On top of a driverless truck's mast, a column holds the navigation scanner and a camera. It stands on a steel foot plate whose two stiffening ribs run fore and aft, 50 mm to each side of the middle, and ends 310 mm higher under a 114 mm wide top plate. The scanner's 6 mm lead runs down inside. The camera's 4 mm lead enters at the front, 10 mm below the top. People will grab the column, so allow for a 200 N pull at its top, under which the top may tilt by 0.05° at most against the foot. Indoor use, 300 trucks a year.

Tilt matters more than strength, since the scanner's beam is tens of metres long. A closed square tube is stiff in every direction and hides the leads as well. At 100 mm wide its side walls stand right above the foot's ribs, so a pull goes into them and doesn't bend the foot plate.

A 2 mm wall is ample. The section has 1.2 million mm⁴, and 200 N at 310 mm tilts the top by 200 × 310² / (2 × 210,000 × 1.2 million) rad, about 0.002°. The foot and the mast will give more than that.

The column is S235 hollow section, sawn square to 310 mm so that both ends can be welded without fitting. Its corners are drawn at 4 mm, within the 3.2 to 4.8 mm that EN 10219 gives a 2 mm wall. No stock tube with that wall has 8 mm corners, which would also make the column slightly less stiff. Neither end plate depends on the corners. The only other work is a 10 mm hole in the front wall, 10 mm below the top, which takes a grommet for the camera's lead.

The part in build123d (millimetres):

```python
"""Tower."""

from build123d import *

BEAM_TOP = 1478
TOWER = (100, 100, 2)
TOWER_R = 4  # EN 10219 gives 3.2 to 4.8 for this wall
TOWER_TOP = 1794
FOOT_T = 6
LEAD_HOLE = 10
AFT = (0, 1, 0)
ON_FLOOR = (Align.CENTER, Align.CENTER, Align.MIN)
CUT = Mode.SUBTRACT


def boss(d, points, way, length, mode=Mode.ADD):
    """Cylinders that start at the points and run along way."""
    with Locations(*[Plane(p, z_dir=way) for p in points]):
        Cylinder(d / 2, length, align=ON_FLOOR, mode=mode)


def drill(d, points, way, depth):
    boss(d, points, way, depth, CUT)


def box_section(w, h, wall, r=None):
    """Cold-formed hollow section; without r its corners are those of EN 10219."""
    r = r or 2 * wall
    RectangleRounded(w, h, r)
    RectangleRounded(w - 2 * wall, h - 2 * wall, r - wall, mode=CUT)


TOWER_L, CAMERA_LEAD_Z = TOWER_TOP - BEAM_TOP - FOOT_T, 1784
TOWER_OUTLET = (0, -TOWER[1] / 2, CAMERA_LEAD_Z - BEAM_TOP - FOOT_T)

with BuildPart() as tower:
    with BuildSketch():
        box_section(*TOWER, TOWER_R)
    extrude(amount=TOWER_L)
    drill(LEAD_HOLE, [TOWER_OUTLET], AFT, TOWER[2])

result = tower.part
```
